In the nose of an electric motor, one ring has to clamp the front bearing's outer ring and carry the shaft seal. All heights are from the floor of the flange's recess, z = 0, outward positive.

- Recess: 70.4 across; eight M5 threads on a 58 circle, 10.5 deep
- Bearing: bore in the flange 47; outer ring face at z −2, land from 38.4 to 47 across
- A shim 37 x 46.9, nominally 0.2 thick and picked in 0.05 steps, lies on that face
- The outer ring must be nipped by 0.02 to 0.07, which takes up to 28 kN
- Shaft seal 30 x 40 x 5, from z −0.5 to 4.5; a 30 mm nut turns inside it
- An O-ring in the floor, round the bearing, seals against the back
- Nothing may reach z 9, where the customer's machine begins
- Water jets from outside; 2,000 a year

Seal seat, nose and back must be concentric and square, so the ring is turned from 6061-T6 bar; only the screw holes are drilled.

It seats flat on the recess floor. A nose 1.83 long reaches into the bearing's bore and, with the 0.2 shim, nips the ring by a nominal 0.03. Picking the shim absorbs the tolerances, so the nose needs no fitting.

Eight M5 screws at 4 N m give about 4 kN each, 32 kN in all, above the 28 kN needed. Their heads sit in counterbores 5.2 deep, which leaves 2.8 of metal under them.

The ring is 70 across and 8 thick, 1 below the machine. The seal enters from the front through a lead into the 40 bore and stops on a ledge with a 36 hole, which clears the nut by 3 all round.

The part in CadQuery (millimetres):

```python
"""Bearing retainer."""

import cadquery as cq

PLAY = 0.03  # comes off the nose's diameter
RETAINER_D = 70
RETAINER_T = 8
RETAINER_BACK = -6  # from the nut's face, as is SEAL_AT; the part itself is drawn from its back
RETAINER_REACH = 2  # from its back to the outer ring
SHIM = (37, 46.9, 0.2)  # DIN 988 37 x 47
NIP = 0.03
RETAINER_NOSE = RETAINER_REACH - SHIM[2] + NIP
RETAINER_LIP_D = 36  # the seal stops on it
RETAINER_CIRCLE = 58
RETAINER_SCREWS = 8
RETAINER_BORE = (9, 5.2)  # counterbore: diameter, depth
SEAL = (30, 40, 5)  # form A of DIN 3760, its spring side outward, toward a gearbox's oil
SEAL_AT = -1.5  # below the nut's face, clear of a hub; the lip runs 2.3 from the end of its track
FRONT_BEARING = (20, 47, 14, 28.6, 7.9)  # 6204-2RS C3, fixed
METRIC = {2.5: (0.45, 2.9), 3: (0.5, 3.4), 4: (0.7, 4.5), 5: (0.8, 5.5), 6: (1, 6.6)}


def retainer_outline():
    """(radius, z) of the retainer's outside, from the nose to the face; z = 0 is its back."""
    nose, rim = (FRONT_BEARING[1] - PLAY) / 2, RETAINER_D / 2
    return [(nose - 0.3, -RETAINER_NOSE), (nose, 0.3 - RETAINER_NOSE), (nose, 0), (rim - 0.3, 0), (rim, 0.3), (rim, RETAINER_T - 0.3), (rim - 0.3, RETAINER_T)]


def retainer_bore():
    """(radius, z) down the seal's seat, which has a 20 degree lead."""
    seat, stop = SEAL[1] / 2, SEAL_AT - SEAL[2] - RETAINER_BACK
    return [(seat + 0.3, RETAINER_T), (seat, RETAINER_T - 0.8), (seat, stop), (RETAINER_LIP_D / 2, stop), (RETAINER_LIP_D / 2, -RETAINER_NOSE)]


retainer = (
    cq.Workplane("XZ")
    .polyline(retainer_outline() + retainer_bore())
    .close()
    .revolve(360, (0, 0, 0), (0, 1, 0))
    .faces(">Z")
    .workplane(origin=(0, 0, RETAINER_T))
    .polarArray(RETAINER_CIRCLE / 2, 0, 360, RETAINER_SCREWS)
    .cboreHole(METRIC[5][1], RETAINER_BORE[0], RETAINER_BORE[1])
)

result = retainer
```
